Under a drone's canopy, a satellite antenna with a built-in compass stands on a small post. The post fits a socket in the floor, 14 mm deep, whose moulded bore widens from 12.1 mm at the foot to 12.4 mm at the mouth, and a socket in the antenna's base, 12.1 mm bore and 10 mm deep. The antenna weighs 30 g and rises 46 mm above the post's top. The canopy's underside is 98 mm above the floor at this place. Rotor vibration reaches it at up to 82 Hz, and the air may be damp. One per drone, 3,000 a year.

A compass rules out steel, so I saw the post from 6061-T6 aluminium tube and anodise it. The sockets set 12 mm outside, which leaves 0.05 mm all round for glue in the antenna and at the foot of the floor's socket. At that socket's mouth the gap is 0.2 mm, so the glue must be one that fills 0.2 mm. A 1 mm wall is ample for a 30 g antenna.

The length could be anything from 24 mm, where the two sockets meet, to 52 mm, where the antenna touches the canopy. I take 34 mm. That leaves 10 mm of bare tube between the sockets and 18 mm of air above the antenna, and a short post keeps it from swaying.

The part in FreeCAD (millimetres):

```python
"""Short mast."""

import FreeCAD as App
import Part
from FreeCAD import Vector

MASTS = [(0, -118, 34), (0, 96, 150)]
MAST_D = 12

diameter = MAST_D
wall = 1
length = MASTS[0][2]

outside = Part.makeCylinder(diameter / 2, length)
bore = Part.makeCylinder(diameter / 2 - wall, length)

result = outside.cut(bore)
Part.show(result)
```
